A drill spindle turns at 180 rpm and needs 1,095 N·m, with peaks of 1,300 N·m, through one spur stage. The driving pinion has 17 teeth of module 4 and is 40 mm wide; its axis lies 124 mm from the spindle's. The wheel to be designed sits on a ground seat of 70.04 mm diameter, between a taper bearing's inner ring (the datum face) and a shoulder at 45 mm. That ring's outside is 83.8 mm, and the cage beyond it must not be touched. The pinion's teeth start 5 mm from the datum. A key 20 mm wide stands 4.5 mm proud of the seat. The casing leaves a radius of 98 mm, greased and sealed. Build rate: 25 a year.

Centres of 124 mm with 17 teeth of module 4 call for 45 teeth. The tip diameter is 188 mm, 4 mm inside the casing.

At the peak, 1,300 N·m on a 90 mm pitch radius puts 14.4 kN on a tooth. With a 40 mm face and a form factor of 0.40, the root sees about 226 MPa. 42CrMo4 with induction-hardened teeth carries that and resists wear.

The bore is ground to 70 mm after hardening, so the seat presses in with 0.04 mm of interference. That gives about 45 MPa of contact pressure and, at a friction of 0.12, grips some 1.6 kN·m. The key is a safeguard; its 16 mm of straight flank would be overloaded alone. The keyway has 0.5 mm corner radii.

A hub 78 mm in diameter and 5 mm long spaces the teeth from the bearing and touches only its inner ring. The keyway is cut to 40 mm from the axis, 1 mm beyond the hub's radius, so it opens outward through the hub, 20.08 mm wide over the full 5 mm of length. An 82 mm hub would almost close over it: the keyway's corners reach 41.1 mm from the axis and would break through the 41 mm radius, leaving a sliver at most 1 mm thick that can snap off into the bearing.

CAD program (CadQuery, mm):

```python
"""Spindle gear."""

import math
import cadquery as cq

KEY_PLAY = 0.08
KEYWAY_R = 0.5
BACKLASH = 0.04  # of the module, off each gear's teeth
DRILL_MODULE = 4
DRILL_TEETH = 45
DRILL_GEAR_W = 40
SPINDLE_SEAT = 70
SPINDLE_KEY = (20, 12, 36, 7.5)
HUB_D, HUB_H = 78, 5


def polar(r, degrees):
    return r * math.cos(math.radians(degrees)), r * math.sin(math.radians(degrees))


def gear(module, teeth, width, z):
    """Involute teeth of 20 degrees, 2.25 modules deep, the first on +x; the root has the fillet that a hob leaves."""
    pitch, pressure, nose = module * teeth / 2, math.radians(20), 0.2 * module
    sunk, tip = 1.25 * module - nose, pitch + module
    land = (math.pi / 2 + BACKLASH) * module / 2 - sunk * math.tan(pressure) - nose / math.cos(pressure)

    def fillet(shift):
        reach = 1 + nose / math.hypot(shift, sunk)
        x, y = shift * reach, pitch - sunk * reach
        return math.hypot(x, y), 180 / teeth - math.degrees(math.atan2(x, y) - (shift - land) / pitch)

    def involute(r):
        roll = math.acos(pitch * math.cos(pressure) / r)
        return r, math.degrees((math.pi / 2 - BACKLASH) * module / (2 * pitch) + math.tan(pressure) - pressure - math.tan(roll) + roll)

    flank = [fillet(sunk / math.tan(pressure) * k / 5) for k in range(6)]
    flank += [involute(flank[5][0] + (tip - flank[5][0]) * k / 5) for k in range(1, 6)]
    (root, wide), (_, narrow) = flank[0], flank[-1]
    outline = cq.Workplane("XY", origin=(0, 0, z)).moveTo(*polar(root, -wide))
    for middle in (360 * k / teeth for k in range(teeth)):
        outline = (
            outline
            .spline([polar(r, middle - half) for r, half in flank[1:]], includeCurrent=True)
            .threePointArc(polar(tip, middle), polar(tip, middle + narrow))
            .spline([polar(r, middle + half) for r, half in flank[-2::-1]], includeCurrent=True)
            .threePointArc(polar(root, middle + 180 / teeth), polar(root, middle + 360 / teeth - wide))
        )
    return outline.close().extrude(width)


w, h, _, seat = SPINDLE_KEY
key_top = SPINDLE_SEAT / 2 - seat + h + 0.5
height = HUB_H + DRILL_GEAR_W

bore = cq.Workplane("XY").circle(SPINDLE_SEAT / 2).extrude(height)
keyway = (
    cq.Workplane("XY")
    .center(key_top / 2, 0)
    .rect(key_top, w + KEY_PLAY)
    .extrude(height)
    .edges("|Z")
    .fillet(KEYWAY_R)
)

result = (
    cq.Workplane("XY")
    .circle(HUB_D / 2)
    .extrude(HUB_H)  # low enough for the keyway to open through it, without a sliver
    .union(gear(DRILL_MODULE, DRILL_TEETH, DRILL_GEAR_W, HUB_H))
    .cut(bore)
    .cut(keyway)
)
```
